A control station is clamped round a painted square tube by a collar: a fixed back plate, a removable front plate and, at each side, one of these bars.

Requirements:
1. The tube is 90 mm square, its corners rounded to 6 mm, with its maker's tolerance and paint on top. The collar must grip it from front to back without machining the tube.
2. Both plates are 133 mm wide and 90 mm high. The bar is welded to the back plate.
3. The front plate is 10 mm thick. At each side it has two M10 clearance holes, 62 mm apart in height and 56.5 mm from the tube's axis.
4. A person pulling on the handles twists the collar with 100 N·m about the tube.
5. The station can be moved up or down later. 120 bars a year.

The length decides whether the collar grips. At 88.5 mm the bar is 1.5 mm shorter than the tube is deep. The front plate therefore meets the tube first, and the screws squeeze it.

The section is 20 × 90 mm flat bar: as high as the plates, and thick enough for M10 threads with 5 mm of steel on each side. Set flush with the plates' edges, it leaves 1.5 mm beside the tube for tolerance and paint.

The twist presses the tube against one edge of the front plate's seat and the opposite edge of the back plate's. Between its rounded corners the tube is flat for 78 mm, so each plate takes 100 / 0.078 = 1282 N. On the front plate this acts 95.5 mm from the far pair of screws, and the two pairs are 113 mm apart. The near pair therefore holds 1282 × 95.5 / 113 = 1083 N, about 0.5 kN a screw. Threads 18 mm deep in S235 are ample.

The bar is sawn to length, tapped in one end and bevelled at the other for its weld. It lies flush with the back plate outside, above and below, so a fillet finds no corner there, and the whole pull of the screws hangs on that seam. Those three edges of its plain end are therefore bevelled 5 mm at 45°, and the weld fills the groove. The edge beside the tube stays square. Turned half round, the same bar serves the other side.

CAD program (OpenSCAD, mm):

```openscad
// Collar bar, standing on its back end: z runs from the back plate to the front plate, y up the tube, x away from it.

$fn = 96;
eps = 0.01;

SCREW = 10;
PITCH = 1.5;
TAP_DEPTH = 18;
DROP_SIDE = 90;
COLLAR_H = 90;
COLLAR_BAR = 20;
COLLAR_SCREWS = [-62 / 2, 62 / 2];  // y of the screws

COLLAR_BAR_LONG = DROP_SIDE - 1.5;  // short of the tube, so that the screws squeeze it
COLLAR_BEVEL = 5;  // for the weld, where the bar lies flush with the back plate


// A hole down from z = 0.
module blind_hole(d, depth) {
    translate([0, 0, -depth])
        cylinder(d = d, h = depth + eps);
}

// Blind thread, drilled three pitches deeper than it is tapped.
module tapped(d, pitch, depth) {
    blind_hole(d, depth);
    blind_hole(d - pitch, depth + 3 * pitch);
}

// Bevelled at the back end on all edges but the one beside the tube.
module bevelled_bar() {
    x = COLLAR_BAR / 2;
    y = COLLAR_H / 2;
    intersection() {
        rotate([90, 0, 0])
            linear_extrude(COLLAR_H + 2, center = true)
                polygon([
                    [-x, 0], [x - COLLAR_BEVEL, 0], [x, COLLAR_BEVEL],
                    [x, COLLAR_BAR_LONG], [-x, COLLAR_BAR_LONG]
                ]);
        rotate([90, 0, 90])
            linear_extrude(COLLAR_BAR + 2, center = true)
                polygon([
                    [-y + COLLAR_BEVEL, 0], [y - COLLAR_BEVEL, 0], [y, COLLAR_BEVEL],
                    [y, COLLAR_BAR_LONG], [-y, COLLAR_BAR_LONG], [-y, COLLAR_BEVEL]
                ]);
    }
}

difference() {
    bevelled_bar();
    for (y = COLLAR_SCREWS)
        translate([0, y, COLLAR_BAR_LONG])
            tapped(SCREW, PITCH, TAP_DEPTH);
}
```
